- Carries the upper bearing of an upright countershaft between a helicopter's two side plates. It must lift off upward with its bearing, so that the endless belt below can be changed.
- Datum: the shaft's axis, midway between plates whose inner faces are 90 mm apart.
- Bearing: 6001, 12 × 28 × 8 mm, entered from below. It must float slightly along the shaft; the lower bearing locates.
- Plates: 6061-T6, 2 mm thick. Each has a 4.5 mm hole level with the axis and two 3 mm holes 10 mm to either side of it, reamed together with the bridge's. All are at one height, 6 mm above the belt pulley's hub, on which the bearing's inner ring stands. The nearest other screws along the plates' top lie 50 mm ahead of the axis, in the motor mount, and 48 mm behind, in the upper deck.
- Height available: 14 mm. Free length along the plates: 44 mm ahead of the axis, 33 mm behind.
- Load: about 550 N sideways at peak torque, at 5,200 rpm.
- Gear centres must return after every belt change.
- 200 a year; outdoors.

Lifting off and coming back true are the two demands, so screws hold the bridge and dowels place it. Each end has one M4 thread and two blind 3 mm dowel holes, 6 mm deep. They lie at mid-height of a 12 mm thick 6061 block, milled with its screw holes drilled in a jig. The dowel holes come last: they are reamed through plate and block together, once the shafts turn freely, to 2.98 mm for a press fit. The plate's are then opened to 3.02 mm, so that it slips off the dowels. A bridge therefore stays with its own frame.

The bearing presses into a seat from below. The seat is 8.3 mm deep for an 8 mm bearing. A 23 mm opening above leaves a lip, 0.3 mm clear of the pressed-in ring; the float is the shaft sliding in the bearing.

The block is 27 mm wide at the plates, enough for screw and dowels, and swells to about 37 mm round the bearing. That leaves some 4.7 mm of wall beside the seat. A 10 mm hole on each side of the bearing takes out metal. To free the bridge, the plates are sprung 2 mm off its dowels. First the motor mount's screws, which also slacken the belt, and the upper deck's front pair must be backed out 3 mm; they are locked afresh afterwards. With these tight, 98 mm apart, a plate could be stressed to 12 × 69,000 × 2 × 2 / 98² = 345 MPa, above the 275 MPa at which 6061-T6 yields, and would stay bent.

The part in build123d (millimetres):

```python
"""Countershaft bridge."""

from functools import cache
from build123d import *

Y = Vector(0, 1, 0)
Z = Vector(0, 0, 1)
SIDES = (1, -1)  # right, left
PITCH = {2.5: 0.45, 3: 0.5, 4: 0.7, 5: 0.8, 6: 1.0, 8: 1.25}  # ISO coarse threads
LEAD_IN = 0.4  # chamfer at the mouth of a fit
N7 = 0.01  # the pressed bearing's seat is so much under size
MODULE = 2
PINION_TEETH = 18
GEAR_TEETH = 72
COUNTER_X = -MODULE * (PINION_TEETH + GEAR_TEETH) / 2
LOWER_DECK_Z = (295, 311)
UPPER_DECK_Z = (385, 397)
LOWER_DECK_SCREWS = (-108, 16)
UPPER_DECK_SCREWS = (-42, 16, 60)
LOWER_DECK_DOWELS, UPPER_DECK_DOWELS, BRIDGE_DOWELS = (-100, 8), (-50, 24), (COUNTER_X - 10, COUNTER_X + 10)
DOWEL_D = 3
DOWEL_L = 8
FRAME_HALF = 45
PLATE_T = 2
FRAME_SPACERS = [(-455, 270), (-295, 270), (-125, 270), (50, 150), (298, 256), (300, 336)]
BOOM_CLAMP_SCREWS = (-15, -1)  # from the boom's axis
CLAMP_SCREWS = [(-10, 21), (10, 21)]  # from a cross tube's axis
CROSS_Z = 152
FRONT_X, CRADLE_X, REAR_X = -180, -74, 155
BOOM_CLIMB = 10
TAIL_X = 1480
TAIL_Z = 407
BOOM_CLAMPS_U = (-1305, -1230)
TANK_PEG_Z = 212
KEEPER = Vector(84, 160, 333.5)
CANOPY_POSTS = [(-172, 262, 92), (66, 410, 83)]  # x, z, y of the seat's inner face
FEATURES = {}  # for each finished piece: its holes, its shape before them, and its turned profile


def done(p):
    """The finished piece of builder p."""
    FEATURES[p.part] = {"holes": getattr(p, "holes", []), "blank": getattr(p, "blank", p.part), "profile": getattr(p, "profile", None)}
    return p.part


def outline(points):
    """A sketch through corners (x, y) or (x, y, radius)."""
    with BuildSketch() as sketch:
        with BuildLine():
            Polyline(*[q[:2] for q in points], close=True)
        make_face()
        for q in points:
            if len(q) > 2:
                fillet(sketch.vertices().sort_by_distance((*q[:2], 0))[0], q[2])
    return sketch.sketch


def both(half):
    """An outline from its half at y > 0."""
    return half + [(q[0], -q[1], *q[2:]) for q in reversed(half) if q[1]]


def slab(points, z0, z1, plane=Plane.XY, mode=Mode.ADD):
    extrude(plane.offset(z0) * outline(points), z1 - z0, dir=plane.z_dir, mode=mode)


def holes(p, kind, spots, way, d, depth, profile, **more):
    if not hasattr(p, "holes"):
        p.holes, p.blank = [], p.part
    tool = revolve(Plane.XZ * outline([(0, 0), *profile]), Axis.Z, mode=Mode.PRIVATE)
    with Locations([Plane(origin=spot, z_dir=way) for spot in spots]):
        add(tool, mode=Mode.SUBTRACT)
    p.holes += [{"kind": kind, "at": Vector(spot), "way": Vector(way).normalized(), "d": d, "depth": depth, **more} for spot in spots]


def drill(p, spots, way, d, depth):
    holes(p, "drill", spots, way, d, depth, [(d / 2, 0), (d / 2, depth), (0, depth + 0.3 * d)])


def dowel_hole(p, spots, way, depth):
    """Blind, and reamed under size."""
    r, deep = DOWEL_D / 2 - 0.01, depth + 1.5
    holes(p, "ream", spots, way, 2 * r, depth, [(r + LEAD_IN, 0), (r, LEAD_IN), (r, deep), (0, deep + 0.6 * r)])


def seat(p, spots, way, d, depth):
    """A bored seat with a flat floor and a lead-in."""
    holes(p, "seat", spots, way, d, depth, [(d / 2 + LEAD_IN, 0), (d / 2, LEAD_IN), (d / 2, depth), (0, depth)])


def tap(p, spots, way, m, depth, through=False):
    core, deep = (m - PITCH[m]) / 2, depth + 3 * PITCH[m]
    foot = [(0, depth)] if through else [(core, depth), (core, deep), (0, deep + 0.6 * core)]
    holes(p, "tap", spots, way, m, depth, [(m / 2, 0), (m / 2, depth), *foot], through=through)


TAIL = Pos(TAIL_X, 0, TAIL_Z) * Rot(0, -BOOM_CLIMB, 0)
CROSS_X = (FRONT_X, CRADLE_X, REAR_X)
PLATE_HOLES = {  # x, z of the M4 screws through a side plate
    "lower deck": [(x, sum(LOWER_DECK_Z) / 2) for x in LOWER_DECK_SCREWS],
    "upper deck": [(x, sum(UPPER_DECK_Z) / 2) for x in UPPER_DECK_SCREWS],
    "bridge": [(COUNTER_X, sum(UPPER_DECK_Z) / 2)],
    "spacers": FRAME_SPACERS[:-1],
    "stay": FRAME_SPACERS[-1:],
    "tube clamps": [(x + a, CROSS_Z + b) for x in CROSS_X for a, b in CLAMP_SCREWS],
    "boom clamps": [tuple((TAIL * Pos(u, 0, w)).position)[::2] for u in BOOM_CLAMPS_U for w in BOOM_CLAMP_SCREWS],
    "posts": [post[:2] for post in CANOPY_POSTS] + [(CRADLE_X, TANK_PEG_Z), (KEEPER.X, KEEPER.Z)],
}
DOWELS = {  # they keep the bearings of mast and countershaft in line
    "Lower deck": [(x, sum(LOWER_DECK_Z) / 2) for x in LOWER_DECK_DOWELS],
    "Upper deck": [(x, sum(UPPER_DECK_Z) / 2) for x in UPPER_DECK_DOWELS],
    "Countershaft bridge": [(x, sum(UPPER_DECK_Z) / 2) for x in BRIDGE_DOWELS],
}


def deck_edge(screws, waist, dowels=()):
    """One side of a deck: a lug for each screw and the dowels beside it, and a waist between the lugs."""
    edge = []
    for x, (before, after) in zip(screws, zip([None, *waist], [*waist, None])):
        sides = [x - 5, x + 5] + [dowel + 3.5 * way for dowel in dowels if abs(dowel - x) < 12 for way in SIDES]
        x0, x1 = min(sides), max(sides)
        edge += [(x0 - 3, before, 6)] * bool(before) + [(x0, FRAME_HALF), (x1, FRAME_HALF)] + [(x1 + 3, after, 6)] * bool(after)
    return edge


def deck_holes(p, screws, dowels):
    for side in SIDES:
        tap(p, [(x, side * FRAME_HALF, z) for x, z in screws], Y * -side, 4, 12)
        dowel_hole(p, [(x, side * FRAME_HALF, z) for x, z in dowels], Y * -side, DOWEL_L - PLATE_T)


@cache
def make_countershaft_bridge():
    """Lifts off with its bearing, so that the belt is changed with mast and head in place.

    The shaft's axis stands at x = -90, y = 0; ahead is -x, and the underside lies at z = 385.
    """
    z0, z1 = UPPER_DECK_Z
    with BuildPart() as p:
        slab(both([(COUNTER_X - 19, 0, 40)] + deck_edge([COUNTER_X], (), BRIDGE_DOWELS) + [(COUNTER_X + 19, 0, 40)]), z0, z1)
        drill(p, [(COUNTER_X, side * 23, z0) for side in SIDES], Z, 10, z1 - z0)
        seat(p, [(COUNTER_X, 0, z0)], Z, 28 - N7, 8.3)  # bearing 6001, the floating one
        drill(p, [(COUNTER_X, 0, z0 + 8.3)], Z, 23, 3.7)
        deck_holes(p, PLATE_HOLES["bridge"], DOWELS["Countershaft bridge"])
    return done(p)


result = make_countershaft_bridge()
```
